The rotor iron of a two-pole mains motor, 850 W at 15,000 rpm, turns inside a stator with a 45 mm bore and a stack 50 mm long, level with it at both ends. At its centre is a 12 mm shaft, from which at least 1.5 mm of moulded insulation must separate it, and it carries 960 conductors of 0.56 mm copper wire, wound in place from outside and joined to a commutator of 24 bars. Planned volume is 3,000 a year.

In a turning two-pole rotor the field alternates at 250 Hz, so solid iron would heat up. The core is a stack of about 100 stamped sheets of 0.5 mm M400-50A.

An outside of 44 mm leaves a 0.5 mm air gap. The 15.4 mm bore leaves 1.7 mm for the insulation.

Twelve slots give two commutator bars to each, and 80 conductors. Their copper fills 80 × 0.246 = 20 mm² of a slot of about 42 mm², which leaves room for varnish and for wire that doesn't lie perfectly. The slots widen outward, so each tooth keeps an even 3.1 mm and no part of it saturates early; 4.3 mm of iron remains under them. Openings 2 mm wide let the wire in, and the tooth tips hold it against the spin. The teeth also offer metal that can be cut away to balance the finished rotor.

The model, in build123d:

```python
"""Armature core."""

import math
from build123d import *

STACK_L = 50
ROTOR_D = 44
SLOTS = 12
SLEEVE_D = 15.4


def both_sides(half):
    """An outline from its half on the +x side."""
    return [*half, *((-c[0], *c[1:]) for c in reversed(half))]


def outline(corners, plane=Plane.XY):
    """The face within corners (u, v) or (u, v, radius)."""
    points, ends, arcs = [Vector(c[0], c[1]) for c in corners], [], []
    for k, (corner, p) in enumerate(zip(corners, points)):
        radius = corner[2] if len(corner) > 2 else 0
        back, on = (points[k - 1] - p).normalized(), (points[(k + 1) % len(points)] - p).normalized()
        half = math.acos(max(-1, min(1, back.dot(on)))) / 2
        ends.append((p + back * (radius / math.tan(half)), p + on * (radius / math.tan(half))))
        arcs.append([Edge.make_three_point_arc(ends[k][0], p + (back + on).normalized() * (radius / math.sin(half) - radius), ends[k][1])] if radius else [])
    edges = [e for k in range(len(points)) for e in (*arcs[k], Edge.make_line(ends[k][1], ends[(k + 1) % len(points)][0]))]
    face = Face(Wire(edges))
    return plane * (face if face.normal_at().Z > 0 else -face)


def turn_z(profile, mode=Mode.ADD):
    """Revolves a half section (r, z) about z."""
    revolve(outline(profile, Plane.XZ), Axis.Z, mode=mode)


def band(inner_d, outer_d, start, length):
    """The half section of a plain ring."""
    return [(inner_d / 2, start), (outer_d / 2, start), (outer_d / 2, start + length), (inner_d / 2, start + length)]


def slot_outline(opening):
    """The armature's slots between teeth of even width."""
    slope, half_tooth = math.tan(math.pi / SLOTS), 1.6
    with BuildSketch() as slots:
        with PolarLocations(0, SLOTS):
            add(outline(both_sides([(r * slope - half_tooth, r, 0.8) for r in (12, ROTOR_D / 2 - 2)])))
        if opening:
            with PolarLocations(ROTOR_D / 2 - 1, SLOTS):
                Rectangle(3, opening)
    return slots.sketch


with BuildPart() as core:
    turn_z(band(SLEEVE_D, ROTOR_D, 0, STACK_L))
    extrude(slot_outline(2), STACK_L, mode=Mode.SUBTRACT)

result = core.part
```
